- Closes the window at the back of a palletizing robot's cast base, and carries every supply connection.
- Seat: a flat iron face 450 x 170 mm round a window of 402 x 122 mm. Datum: its centre; x across, y up.
- Power connector at x = -104: opening 74 x 86, M4 screws at ±32.5, ±55.
- Signal connector at x = -28: opening 35 x 86, M4 screws at ±16, ±51.5.
- Battery box at x = 138: opening 78 x 78, M4 screws at ±32, ±48.
- Air union M20 at (-176, 35), with a nut behind. Earth terminal M5 at (-176, -20), inside.
- Circuit board behind x = 32, on M3 standoffs at ±20, ±30.
- Loads: hand forces when heavy plugs are pushed in and pulled.
- Indoors, dusty. Connectors and battery box are changed from outside, with no access behind.
- 400 a year.

Nobody can hold a nut behind this panel once it is on, so the plate itself must carry the threads. That sets its thickness: 5 mm gives seven turns of M4 and six of M5, which thinner cover sheet would not.

A flat plate of S235 is enough. All openings are cut by laser in one go, then the small holes are tapped and the plate is painted, with a bare spot left round the earth terminal. It needs no folds, because the iron face supports it all round.

The plate matches the seat at 450 x 170 mm. Eight M6 screws run along the middle of the 24 mm rim, at x = ±70 and ±200 and y = ±73, clear of the connectors' feet.

The openings follow the units' sizes, with 2 mm corners. Between the power and signal openings 21.5 mm of plate remains, and their screws stand above and below them. The air union gets a plain 20.5 mm hole, as it brings its own nut, and the board's standoffs get plain 3.4 mm holes.

The model, in build123d:

```python
"""Connector panel."""

import math
from collections import namedtuple
from types import SimpleNamespace as Sizes
from build123d import *

LEAD_IN = 1
PITCH = {3: 0.5, 4: 0.7, 5: 0.8, 6: 1, 8: 1.25, 10: 1.5, 12: 1.75, 16: 2, 20: 2.5}
CLEARANCE = {3: 3.4, 4: 4.5, 5: 5.5, 6: 6.6, 8: 9, 10: 11, 12: 13.5, 16: 17.5, 20: 22}  # ISO 273
Eye = namedtuple("Eye", "u v r")
PANEL = Sizes(x=482, z=125, wide=450, high=170, thick=5, rim=24, power=-104, signal=-28, air=-176, board=32, cells=138)
COVER_SCREW = 6


def sketch(outline, plane=Plane.XY, inset=0):
    """A face of straights and tangent arcs, drawn in by inset."""
    wrap = [node.r if isinstance(node, Eye) else 0 for node in outline]
    if len(outline) == 1:
        return plane * Face(Wire.make_circle(wrap[0] - inset, Plane((*outline[0][:2], 0))))
    spots = [Vector(node[0], node[1]) for node in outline]
    runs = [b - a for a, b in zip(spots, spots[1:] + spots[:1])]
    headings = [math.atan2(run.Y, run.X) + math.asin((a - b) / run.length) for run, a, b in zip(runs, wrap, wrap[1:] + wrap[:1])]
    corners = []
    for k, node in enumerate(outline):
        turn = (headings[k] - headings[k - 1]) % math.tau
        if wrap[k]:
            centre, radius = spots[k], wrap[k] - inset
        else:
            turn -= math.tau * (turn > math.pi)
            radius = math.copysign(max(node[2] - inset * math.copysign(1, turn), node[2] / 2), turn) if node[2] else 0
            middle = headings[k - 1] + turn / 2
            centre = spots[k] - Vector(math.sin(middle), -math.cos(middle)) * ((radius + inset) / math.cos(turn / 2))
        corners.append([centre + Vector(math.sin(a), -math.cos(a)) * radius for a in (headings[k - 1] + turn * share for share in (0, 0.5, 1))])
    edges = []
    for corner, following in zip(corners, corners[1:] + corners[:1]):
        if (corner[2] - corner[0]).length > 1e-6:
            edges.append(Edge.make_three_point_arc(*corner))
        edges.append(Edge.make_line(corner[2], following[0]))
    return plane * Face(Wire(edges))


def oblong(wide, high, radius, u=0, v=0):
    return [(u + su * wide / 2, v + sv * high / 2, radius) for su, sv in ((1, -1), (1, 1), (-1, 1), (-1, -1))]


def disc(d, u=0, v=0):
    return [Eye(u, v, d / 2)]


def corners_of(profile):
    """The half section of a round piece, from (diameter, z) corners; a third number chamfers that corner."""
    spots, points = [Vector(p[0] / 2, 0, p[1]) for p in profile], []
    for k, corner in enumerate(profile):
        beside = (spots[k - 1], spots[(k + 1) % len(spots)])
        points += [spots[k] + (other - spots[k]).normalized() * corner[2] for other in beside] if len(corner) > 2 else [spots[k]]
    return points


def section(profile):
    return Face(Wire.make_polygon(corners_of(profile)))


def spun(profile):
    return Solid.revolve(section(profile), 360, Axis.Z)


def up(z):
    return Pos(0, 0, z)


def spots_on(place, points):
    return [place * Pos(u, v, 0) for u, v in points]


Seat = namedtuple("Seat", "place d deep cast fit lead_in", defaults=(False, True))  # a round face or bore; cast: the hole that is there before
Drilled = namedtuple("Drilled", "place d deep tap pitch thread flat sink ream", defaults=(0, 0, 0, False, 0, 0))


def tapped(places, size, thread):
    return [Drilled(p, round(size - PITCH[size] + 0.01, 1), thread + 3 * PITCH[size], size, PITCH[size], thread) for p in places]


def plain(places, size, deep):
    return [Drilled(p, CLEARANCE[size], deep + 1) for p in places]


def room_of(cut):
    """What a seat or a hole takes away."""
    if isinstance(cut, Seat):
        mouth = [(cut.d, -LEAD_IN), (cut.d + 2 * LEAD_IN, 0)] if cut.fit and cut.lead_in else [(cut.d, 0)]
        return spun([(0, -cut.deep), (cut.d, -cut.deep), *mouth, (0, 0)]).moved(cut.place)
    mouth = [(cut.d, 0)]
    if cut.tap:
        mouth = [(cut.d, -cut.thread), (cut.tap, -cut.thread), (cut.tap, 0.3)]
    if cut.ream:
        mouth = [(cut.ream, -cut.deep), (cut.ream, 0)]
    if cut.sink:
        mouth = [(cut.d, (cut.d - cut.sink) / 2), (cut.sink, 0)]
    point = 0 if cut.flat else cut.d / 2 / math.tan(math.radians(59))
    return spun([(0, -cut.deep - point), (cut.d, -cut.deep), *mouth, (0, mouth[-1][1])]).moved(cut.place)


def take(*solids):
    add(list(solids), mode=Mode.SUBTRACT)


def machine(cuts):
    if cuts:
        take(*map(room_of, cuts))


PANEL_SCREWS = [(u, v * (PANEL.high - PANEL.rim) / 2) for u in (-200, -70, 70, 200) for v in (-1, 1)]
Sheet = namedtuple("Sheet", "thick outline cutouts holes folds", defaults=((), (), ()))


def screw_holes(points, size):
    return [disc(CLEARANCE[size], u, v) for u, v in points]


CONNECTOR = Sizes(cutout=(35, 86), screws=[(u, v) for u in (-16, 16) for v in (-51.5, 51.5)], foot=(43, 113), deep=28, grip=50, frame=20, aside=0)  # bulkhead housing, size 16 B of EN 175301-801
POWER_CONNECTOR = Sizes(cutout=(74, 86), screws=[(u, v) for u in (-32.5, 32.5) for v in (-55, 55)], foot=(82, 124), deep=28, grip=50, frame=44, aside=11)  # size 32 B; its frame grips two rows
CELL_BOX = Sizes(cutout=(78, 78), screws=[(u, v) for u in (-32, 32) for v in (-48, 48)], foot=(88, 108), deep=66, cell=(33, 61))  # four IEC R20 cells
BOARD = Sizes(wide=50, high=70, thick=1.6, standoff=10, plug=14, pitch=2.5, screws=[(u, v) for u in (-20, 20) for v in (-30, 30)])
AIR_INLET, EARTH_SCREW = (PANEL.air, 35), (PANEL.air, -20)
PANEL_UNITS = [(POWER_CONNECTOR, PANEL.power), (CONNECTOR, PANEL.signal), (CELL_BOX, PANEL.cells)]
CONNECTOR_PANEL = Sheet(PANEL.thick, oblong(PANEL.wide, PANEL.high, 10),
                        [*screw_holes(PANEL_SCREWS, COVER_SCREW), disc(20.5, *AIR_INLET),
                         *[oblong(*unit.cutout, 2, at) for unit, at in PANEL_UNITS]],
                        tapped(spots_on(up(PANEL.thick), [(at + u, v) for unit, at in PANEL_UNITS for u, v in unit.screws]), 4, PANEL.thick + 2)
                        + tapped(spots_on(up(PANEL.thick), [EARTH_SCREW]), 5, PANEL.thick + 2) + plain(spots_on(Pos(PANEL.board, 0, PANEL.thick), BOARD.screws), 3, PANEL.thick))
piece = CONNECTOR_PANEL

inner, outer = piece.thick, 2 * piece.thick
with BuildPart() as part:
    extrude(sketch(piece.outline), piece.thick, dir=(0, 0, 1))
    for bend in piece.folds:
        along = (Vector(bend.b) - Vector(bend.a)).normalized()
        out, hinge = along.cross(Vector(0, 0, 1)), Axis((*bend.a, outer), -along) if bend.angle > 0 else Axis((*bend.a, -inner), along)
        revolve(Face(Wire.make_polygon([(*bend.a, 0), (*bend.b, 0), (*bend.b, outer - inner), (*bend.a, outer - inner)])), hinge, abs(bend.angle))
        leaf = Face(Wire.make_polygon([Vector(bend.a) + along * u + out * v for u, v in bend.leaf]))
        add(Solid.extrude(leaf, (0, 0, piece.thick)).rotate(hinge, abs(bend.angle)))
    for cutout in piece.cutouts:
        extrude(sketch(cutout), piece.thick, dir=(0, 0, 1), mode=Mode.SUBTRACT)
    machine(piece.holes)

result = part.part
```
